- Carries the motors, gears and sliding optical pickup of a disc drive, and hangs on rubber mounts.
- Datum: spindle axis, with x along the pickup's travel and z = 0 at the motors' mounting faces; the motors hang below.
- Motors (17 g each) at (0, 0) and (5.36, -35.61): 6 mm pilot, M2 screws at y ± 8.5.
- Gears with 2.65 mm bores at (19.36, -35.61) and (32, -25), lower faces at z = 1.7.
- Two 3 mm guide rods, 63 long from x = 11, at y = ±16, z = -2.5. Springs press each end down with about 1 N; M1.6 set screws at x = 12.8 and 72.2 adjust it by ±0.35 mm.
- Pickup (14 g): spans x = 14.5 at its inner end of travel to 70.5 at its outer end, and must stop there.
- Mounts at (42, 25.9), (-24.4, -12) and (37.6, -49.9): 6 mm neck, 8 mm flanges, 1.5 mm groove starting at z = -2.5.
- Cover at z = 5.3, with 4.4 mm bosses that stand on the plate at (3, 16), (5.5, -14.5) and (72, 0) and take 2 mm screws from below.
- Limit switch glued onto the plate: 6 mm wide, from x = -16.1 to -10.6 at y = -19.5; its two leads pass down through the plate at x = -16.9.
- 100,000 a year.

Rods, gear centres and spindle have to keep their places relative to each other, so they all sit in one moulding. I choose PBT with 30% glass for stiffness and low creep under the rod springs. The plate is 1.5 mm thick inside a rim of the same thickness that rises to the cover at 5.3 mm.

The rods drop into grooves open from above, so the mould needs no side cores. A groove is 3.12 mm wide at its mouth and tapers to about 3.05 at the rod's middle, which leaves the rod free to move up and down but hardly sideways. Its floor lies 0.35 mm below the rod for the adjustment. Set screws cut their threads in 1.3 mm holes through small bosses.

The faces of the rod seats stand at x = 14.5 and 70.5, so they also end the pickup's travel. Gear posts are 2.5 mm and moulded on. The three mounts sit in cups lowered 2.5 mm from the plate, with 6 mm holes and 1.5 mm floors.

The model, in FreeCAD:

```python
"""Drive chassis. x and y are the brief's; the motors' mounting faces lie at z = 14.1 here, not at 0."""

import FreeCAD as App
import Part
from FreeCAD import Vector
from math import copysign, cos, degrees, radians, sin, tan

CLEAR = 2.3
DETECTOR, DETECTOR_OUT, DETECTOR_IN = (6, 3.4, 5.5), 3, 0.9
PLATE_Z = 14.1
CHASSIS_T = 1.5
COVER_Z = 19.4
CHASSIS = [(-19.5, -33), (-2, -50.5), (30, -50.5), (47, -34), (49, -24.5), (73, -24.5), (77, -20.5), (77, 17), (73, 21), (-3, 21), (-19.5, 3)]
DAMPERS, DAMPER_Z, DAMPER = [(42, 25.9), (-24.4, -12), (37.6, -49.9)], 11.6, (8, 6, 4, 2)  # flange, neck, bore, flange height
COVER_SCREWS = [(3, 16), (5.5, -14.5), (72, 0)]  # beside the rod springs, which push the cover up
MOTOR_SCREW = 8.5
LENS_IN = 22.5
LENS_OUT = 58.5
SLED_IN = 8
SLED_OUT = 12
ROD_D, ROD_L, ROD_X, ROD_Y, ROD_Z, SEAT_CHAMFER = 3, 63, 11, 16, 11.6, 1
ROD_ENDS = [(x, y) for x in (ROD_X + 1.8, ROD_X + ROD_L - 1.8) for y in (-ROD_Y, ROD_Y)]  # a spring holds each on a screw that sets the pickup square to the disc
SKEW = 0.35
SKEW_D = 1.6
MODULE = 0.5
PINION = 14
FIRST = 42
SECOND = 52
GEAR_LOW = 15.8
GEAR_POST = 2.5
GEAR_ANGLE = 220
RACK_Y = -21.5
RACK_IN = 31


def polar(radius, angle, about=(0, 0)):
    return about[0] + radius * cos(radians(angle)), about[1] + radius * sin(radians(angle))


SECOND_AT = (32, RACK_Y - MODULE * PINION / 2)
FIRST_AT = polar(MODULE * (PINION + SECOND) / 2, GEAR_ANGLE, SECOND_AT)
SLED_MOTOR_AT = polar(MODULE * (PINION + FIRST) / 2, 180, FIRST_AT)
MOTOR_SCREWS = [(x, y + s * MOTOR_SCREW) for x, y in ((0, 0), SLED_MOTOR_AT) for s in (-1, 1)]
LIMIT_AT = (LENS_IN - RACK_IN - DETECTOR_OUT + DETECTOR_IN, RACK_Y + 2)
LIMIT_TAGS = (LIMIT_AT[0] - DETECTOR[2] - 0.8, LIMIT_AT[1])


def rounds(d, at, z0, z1, draft=0):
    """Round pegs from z0 to z1; the draft narrows them toward z1."""
    height, axis = abs(z1 - z0), Vector(0, 0, z1 - z0)
    if not draft:
        return [Part.makeCylinder(d / 2, height, Vector(x, y, z0), axis) for x, y in at]
    end = d / 2 - height * tan(radians(draft))
    return [Part.makeCone(d / 2, end, height, Vector(x, y, z0), axis) for x, y in at]


def blocks(length, width, at, z0, z1, draft):
    """Blocks from z0 down to z1; the draft narrows them toward z1."""
    x, y = length / 2, width / 2
    inset = (z0 - z1) * tan(radians(draft))
    made = []
    for cx, cy in at:
        # a wedge tapers along its y, so it is stood upright
        block = Part.makeWedge(inset - x, z1, inset - y, -y, -x, x - inset, z0, y - inset, y, x)
        block.Placement = App.Placement(Vector(cx, cy, 0), App.Rotation(Vector(1, 0, 0), 90))
        made.append(block)
    return made


def chassis_plan(z0, z1, inset=0):
    """The rounded plan from z0 to z1, drawn in by inset at z0; the draft narrows it toward z1."""
    levels = ((z0, inset), (z1, inset + abs(z1 - z0) * tan(radians(0.6))))
    points = [Vector(x, y, 0) for x, y in CHASSIS]
    normals = [(b - a).cross(Vector(0, 0, 1)).normalize() for a, b in zip(points, points[1:] + points[:1])]
    corners, faces = [], []

    # conical corners; the radius is negative where the plan turns inward
    for point, before, after in zip(points, normals[-1:] + normals[:-1], normals):
        r = copysign(3, before.cross(after).z)
        centre = point - (before + after) * (r / (1 + before.dot(after)))
        middle = (before + after).normalize()
        start, end = [
            [centre + n * (r - d) + Vector(0, 0, z) for n in (before, middle, after)]
            for z, d in levels
        ]
        corners.append((start, end))
        side = Part.LineSegment(start[0], end[0]).toShape()
        faces.append(side.revolve(centre, Vector(0, 0, r), degrees(before.getAngle(after))))

    # flat sides
    pairs = list(zip(corners, corners[1:] + corners[:1]))
    for a, b in pairs:
        faces.append(Part.Face(Part.makePolygon([a[0][2], b[0][0], b[1][0], a[1][2], a[0][2]])))

    # both ends
    for i in (0, 1):
        edges = []
        for a, b in pairs:
            edges.append(Part.Arc(*a[i]).toShape())
            edges.append(Part.LineSegment(a[i][2], b[i][0]).toShape())
        faces.append(Part.Face(Part.Wire(edges)))

    skin = Part.makeCompound(faces)
    skin.sewShape()
    return Part.makeSolid(skin)


top, inner, outer = PLATE_Z + CHASSIS_T, LENS_IN - SLED_IN, LENS_OUT + SLED_OUT

chassis = chassis_plan(PLATE_Z, COVER_Z)
chassis = chassis.cut(chassis_plan(COVER_Z, top, CHASSIS_T))
chassis = chassis.fuse(rounds(DAMPER[0] + 3.8, DAMPERS, PLATE_Z, COVER_Z - 1.2, 0.6))
chassis = chassis.fuse(rounds(DAMPER[0] + 3.8, DAMPERS, PLATE_Z, DAMPER_Z, 0.6))
chassis = chassis.cut(rounds(DAMPER[0] + 1, DAMPERS, COVER_Z, DAMPER_Z + CHASSIS_T, 0.6))
chassis = chassis.cut(rounds(DAMPER[1], DAMPERS, DAMPER_Z, top))

# rod seats; their faces end the sled's travel
seats = []
for x0, x1 in ((ROD_X - 1.5, inner), (outer, ROD_X + ROD_L + 1.5)):
    at = [((x0 + x1) / 2, s * ROD_Y) for s in (-1, 1)]
    seats += blocks(x1 - x0, 2 * 2.9, at, PLATE_Z, ROD_Z - 2.8, 0.6)
corner = seats.pop()
corner_edges = [
    e for e in corner.Edges
    if e.CenterOfMass.z < ROD_Z - 2.7
    and (e.CenterOfMass.x > ROD_X + ROD_L + 1 or e.CenterOfMass.y > ROD_Y + 2)
]
seats.append(corner.makeChamfer(SEAT_CHAMFER, corner_edges))  # keeps this corner off the player's curved housing as the drive sways on its mounts
chassis = chassis.fuse(seats)

window_points = [
    (inner, -ROD_Y - 3.5), (outer, -ROD_Y - 3.5), (outer, -12), (outer - 3.5, -12),
    (outer - 3.5, 12), (outer, 12), (outer, ROD_Y + 3.4), (inner, ROD_Y + 3.4),
]
window = Part.Face(
    Part.makePolygon([Vector(x, y, PLATE_Z) for x, y in window_points + window_points[:1]])
).extrude(Vector(0, 0, CHASSIS_T))
rod_grooves = blocks(
    ROD_L + 0.4, ROD_D + 0.12,
    [(ROD_X + ROD_L / 2, s * ROD_Y) for s in (-1, 1)],
    top, ROD_Z - ROD_D / 2 - SKEW, 0.5,
)
limit_slot = Part.makeBox(1.8, 5.4, CHASSIS_T, Vector(LIMIT_TAGS[0] - 1.8 / 2, LIMIT_TAGS[1] - 5.4 / 2, PLATE_Z))
limit_slot = limit_slot.makeFillet(0.5, [e for e in limit_slot.Edges if abs(e.tangentAt(e.FirstParameter).z) > 0.9])

chassis = chassis.cut(window)
chassis = chassis.fuse(rounds(3.3, ROD_ENDS, ROD_Z - 2.8, ROD_Z - 4.2))
chassis = chassis.cut(rounds(SKEW_D - 0.3, ROD_ENDS, ROD_Z - 4.2, ROD_Z))
chassis = chassis.cut(rod_grooves)
chassis = chassis.cut(rounds(9, [FIRST_AT], top, top - 0.4))  # clears the gear's gate mark
chassis = chassis.fuse(rounds(4.6, [FIRST_AT, SECOND_AT], top - 0.4, GEAR_LOW))
chassis = chassis.fuse(rounds(GEAR_POST, [FIRST_AT, SECOND_AT], GEAR_LOW, COVER_Z, 0.5))
chassis = chassis.cut(rounds(6.1, [(0, 0), SLED_MOTOR_AT], PLATE_Z, top))
chassis = chassis.cut(rounds(CLEAR, MOTOR_SCREWS + COVER_SCREWS, PLATE_Z, top))
chassis = chassis.cut(limit_slot)  # for the limit switch's leads

result = chassis.removeSplitter()
Part.show(result)
```
